Each side of a drone's spray boom folds back for transport. We need the fitting that ends each of the two tubes at the fold. With two folds per aircraft that is four fittings, 8,000 a year, and one tool for all of them would be best.

The carbon tubes are 20 mm outside with a 1 mm wall, so they must be gripped evenly. The outer one swings 170° in the plane of the boom. It pivots on an M4 bolt in a bush 4.9 mm outside and 4 mm long, with a disc spring that keeps some friction. When straight, an M4 thumb screw locks it, in a knurled 5 mm brass insert, melted in and also 4 mm long.

The outer tube's tip is 354 mm from the fold. Allow a careless 10 N push there, fore or aft. Everything is soaked in spray, and the tubes must be replaceable.

Two identical halves, one turned round to face the other, need a single mould. Each has an eye 19 mm to either side of the tube's axis, one lug above mid-height and one below, so a pair laps.

The upper eye has a 4.2 mm hole for the bolt or screw. The lower is moulded at 4.6 mm, to suit the insert: in a 5 mm hole its 5 mm knurl would find no plastic to bite, and could spin with the thumb screw or drop out. The bush does need 5 mm, so the half of each pair that takes it has its lower eye drilled out to that after moulding, 4,000 a year. Lugs are 4.5 mm thick, longer than the 4 mm bush, so the disc spring can press them together.

A 10 N push makes 3.5 N·m, or 93 N at each of two bolts 38 mm apart. Where the 4 mm bolt bears on the 4.5 mm upper lug that is 5 MPa, easy for PA6-GF30.

The tube enters to a stop at 10 mm and is held over 32 mm by a slit clamp with two M3 bolts, so it needs no holes and can be changed. The pinch holes are drilled after moulding.

CAD program (build123d, mm):

```python
"""Boom joint."""

import functools
import math
from build123d import *

TUBE_D = 20
TEE_R = 13
JOINT_LENGTH, JOINT_STOP, JOINT_EYE, JOINT_LUG, JOINT_PINCH, JOINT_DROP, JOINT_CHEEK = 42, 10, 19, 4.5, (23, 35), -16, 5.5
EYE_D, INSERT_GRIP = 5, 0.4  # the knurled insert is melted into a hole that much under
CLEAR = {2.9: 3.4, 3: 3.4, 4: 4.5, 4.2: 4.8, 5: 5.5}
CUT = Mode.SUBTRACT


def tan(degrees):
    return math.tan(math.radians(degrees))


def oblong(width, depth, x=0, y=0):
    return [(x - width / 2, y - depth / 2), (x + width / 2, y - depth / 2), (x + width / 2, y + depth / 2), (x - width / 2, y + depth / 2)]


def inset(points, by):
    """A counter-clockwise outline with each side moved inward."""
    moved = []
    for a, b, c in zip([points[-1], *points], points, [*points[1:], points[0]]):
        m, n = (Vector(p[1] - q[1], q[0] - p[0]).normalized() for p, q in ((a, b), (b, c)))
        shift = (m + n) * (by / (1 + m.dot(n)))
        moved.append((b[0] + shift.X, b[1] + shift.Y, *b[2:]))
    return moved


def sketch(points, radius=0):
    """A polygon with rounded corners; a third number is that corner's own radius."""
    face = Face(Wire.make_polygon([p[:2] for p in points]))
    for p in points:
        if r := p[2] if len(p) > 2 else radius:
            face = face.fillet_2d(r, [face.vertices().sort_by_distance((*p[:2], 0))[0]])
    return face


def lofted(low, z0, high, z1, radius=0, on=Plane.XY, mode=Mode.ADD):
    loft([on.offset(z0) * sketch(low, radius), on.offset(z1) * sketch(high, radius)], ruled=True, mode=mode)


def drafted(points, z0, z1, draft=1, radius=0, on=Plane.XY, mode=Mode.ADD):
    """An extrusion that narrows from z0 to z1."""
    lofted(points, z0, inset(points, abs(z1 - z0) * tan(draft)), z1, radius, on, mode)


def spun(profile, on=Plane.XY, mode=Mode.ADD):
    """A profile of (radius, height) revolved about the plane's normal."""
    revolve(on * (Plane.XZ * sketch(profile)), Axis(on.origin, on.z_dir), mode=mode)


def posts(places, d, z0, z1, draft=0, on=Plane.XY, mode=Mode.ADD):
    """Round bosses or holes of diameter d at z0, which narrow toward z1."""
    height, way = abs(z1 - z0), on.z_dir * math.copysign(1, z1 - z0)
    feet = [Plane(on.from_local_coords((x, y, z0)), on.x_dir, way) for x, y in places]
    add([Solid.make_cone(d / 2, d / 2 - height * tan(draft), height, foot) if draft else Solid.make_cylinder(d / 2, height, foot) for foot in feet], mode=mode)


def holes(places, d, z0, z1, draft=0, on=Plane.XY):
    posts(places, d, z0, z1, draft, on, CUT)


def joint_bore():
    r = TUBE_D / 2
    return [(r - 1.4, 0), (r - 1.2, JOINT_STOP), (r, JOINT_STOP), (r, JOINT_LENGTH - 0.6), (r + 0.6, JOINT_LENGTH)]


@functools.cache
def boom_joint_moulding():
    with BuildPart() as half:
        spun([(0, 0), (TEE_R, 0), (TEE_R, JOINT_LENGTH - 1), (10, JOINT_LENGTH), (0, JOINT_LENGTH)], Plane.YZ)
        for side in (1, -1):  # one eye above the middle and one below, so that two like halves lap
            eye = [(0.5, 11), (24, 11), (4, JOINT_EYE + 5.5, 4), (-5.5, JOINT_EYE + 5.5, 5), (-5.5, JOINT_EYE - 5.5, 5), (0.5, JOINT_EYE - 5.5)]
            drafted([(p[0], side * p[1], *p[2:]) for p in eye][::side], 0, side * JOINT_LUG, 1)
        for x in JOINT_PINCH:
            drafted(oblong(9, 2 * JOINT_CHEEK + 0.2, x), -8, JOINT_DROP - 4.5, 0.6, 1)
        spun([(0, 0), *joint_bore(), (0, JOINT_LENGTH)], Plane.YZ, CUT)
        drafted(oblong(30, 2, JOINT_LENGTH - 12), JOINT_DROP - 5, -8, 1, mode=CUT)
        holes([(0, JOINT_EYE)], 4.2, 0, JOINT_LUG)
        holes([(0, -JOINT_EYE)], EYE_D - INSERT_GRIP, 0, -JOINT_LUG)  # drilled out to EYE_D in the half that takes the bush
    return half.part


moulding = boom_joint_moulding()
with BuildPart() as half:
    add(moulding)
    holes([(x, JOINT_DROP) for x in JOINT_PINCH], CLEAR[3], -8, 8, on=Plane.XZ)

result = half.part
```
